Wires for a robot's wrist run through a hollow drive shaft that spins at 4,800 rpm. They need a guard that turns only with the forearm, ±200°.

Distances are ahead of the shaft's rear end.
- Shaft: bore Ø24, from 0 to 185 mm. The guard must never touch it.
- Holder: a hub on the forearm side, bore Ø21.1, from 252 to 288 mm. It is the only support.
- Wires: a 12 mm bundle. It must enter clear of the shaft's rear end and be gripped about 530 mm ahead. Both ends take grommets for a 19 mm hole.
- Side pull from the wires at the rear end: about 10 N.
- Dry inside; 500 a year.

Two bores fix the diameter: 21 mm fits the hub and leaves 1.5 mm to the shaft all round. A 1 mm wall gives the 19 mm hole for the grommets. This is a standard kind of drawn tube, so 6061-T6 is simply sawn to length and bonded into the hub.

The length is 534 mm. It starts 3 mm behind the shaft, so the wires never meet the spinning edge, and ends where the bundle is gripped.

The rear 255 mm hang free. A 10 N pull bends the end by 10 x 255³ / (3 x 69,000 x 3,150) = 0.25 mm. Play of 0.1 mm over the 36 mm hub could tilt it about the hub's middle, and move the end by another 0.1 x 273 / 36 = 0.76 mm. Together that is 1.0 mm, which stays inside the 1.5 mm gap.

The part in build123d (millimetres):

```python
"""J4 tube: the guard for the wrist's wires. Z points ahead; the drive shaft's rear end, the brief's zero, is at z = -11."""

from build123d import *

J4_TUBE = (-14, 520)


def turned(profile, at=Location(), radii=()):
    """A solid of revolution about Z from (radius, z) points; radii are (index of a point, fillet)."""
    with BuildPart() as part:
        with BuildSketch(Plane.XZ) as half:
            Polygon(*profile, align=None)
            for k, r in radii:
                fillet(half.vertices().sort_by_distance((*profile[k], 0))[0], r)
        revolve(axis=Axis.Z)
    return at * part.part


J4_TUBE_D, J4_TUBE_WALL = 21, 1


def tube(outer, inner, z0, z1):
    return turned([(inner / 2, z0), (outer / 2, z0), (outer / 2, z1), (inner / 2, z1)])


result = tube(J4_TUBE_D, J4_TUBE_D - 2 * J4_TUBE_WALL, *J4_TUBE)
```
